The last piece of a small industrial arm, to which users bolt their tools, often changing them. Datum: output face of the last reducer, z = 0, outward positive.

- Reducer: 12 mm centring bore, 2.5 mm deep; six M3 threads on a 30 mm circle at 77°, 103°, 167°, 193°, 257° and 283°.
- Tool side to ISO 9409-1-31.5-4-M5: four M5 on a 31.5 mm circle at 45°, a 5 H7 pin hole at 0°, a 20 H7 bore, a 40 h8 rim.
- Tool face no more than 10 mm from the reducer.
- The reducer's case stands still, ends 1 mm behind the output face and has a zero line at 180°, which the user must be able to match.
- 12 N m of turning torque at the peak; a tool load of 120 N, 80 mm out.
- Indoor use. No dirt may pass into the reducer.

Frequent tool changes wear threads and fits, and a plated rim would lose its tolerance. So I turn it from stainless 303, which needs no coating. Face, rim and bore come from one chucking and run true to each other; the hole pattern follows.

The disc is 7 mm thick. That gives the M5 threads their full 7 mm, and leaves 3.5 mm of metal under the sunk M3 heads. The 20 mm bore is 4 mm deep and closed behind, so no dirt gets through the middle to the reducer. A 2 mm boss at the back finds the reducer's bore.

Peak torque puts 12 / 0.015 / 6 = 133 N across each M3 screw, which their clamping has to hold by friction.

A groove 1 mm wide, in the rear half of the rim at 180°, stands over the case's line at zero and leaves the front half of the rim whole for centring tools.

The part in CadQuery (millimetres):

```python
"""Tool flange. The groove in its rim stands over the line on the gear case when the last axis is at 0.

Drawn from the wrist's centre: the reducer's output face lies at z = 68, the tool face at z = 75.
"""

import math
import cadquery as cq

HAND = 75
SLIP = 0.03  # play of a pilot, taken off the shaft
LEAD = 0.5  # lead-in chamfer
A6_OUT_PCD = 30
A6_OUT = (77, 103, 167, 193, 257, 283)
FLANGE_D, FLANGE_PCD, FLANGE_BORE, FLANGE_T = 40, 31.5, 20, 7  # ISO 9409-1-31.5-4-M5
ZERO_LINE = (1, 0.4, 12)  # the arm's engraved lines: wide, deep, long; the groove takes only their width

FLANGE_BACK = HAND - FLANGE_T

pilot = (
    cq.Workplane("XY", origin=(0, 0, FLANGE_BACK - 2))
    .circle((12 - SLIP) / 2)
    .extrude(2)
    .faces("<Z")
    .edges()
    .chamfer(LEAD)
)

groove = (
    cq.Workplane("XY", origin=(-FLANGE_D / 2, 0, FLANGE_BACK))
    .circle(ZERO_LINE[0] / 2)
    .extrude(FLANGE_T / 2)
)

screws = [
    (A6_OUT_PCD / 2 * math.cos(math.radians(a)), A6_OUT_PCD / 2 * math.sin(math.radians(a)))
    for a in A6_OUT
]

flange = (
    cq.Workplane("XY", origin=(0, 0, FLANGE_BACK))
    .circle((FLANGE_D - SLIP) / 2)
    .extrude(FLANGE_T)
    .faces("<Z")
    .edges()
    .chamfer(0.3)
    .faces(">Z")
    .workplane(origin=(0, 0, HAND))
    .hole(FLANGE_BORE, 4)
    .faces(">Z")
    .edges()
    .chamfer(LEAD)
    .union(pilot)
)

flange = (
    flange.faces(">Z")
    .workplane(origin=(0, 0, HAND))
    .tag("tool_face")
    .polarArray(FLANGE_PCD / 2, 45, 360, 4)
    .hole(5)
    .workplaneFromTagged("tool_face")
    .pushPoints([(FLANGE_PCD / 2, 0)])
    .hole(5)
    .workplaneFromTagged("tool_face")
    .pushPoints(screws)
    .cboreHole(3.4, 5.8, 3.5)
    .cut(groove)
)

result = flange
```
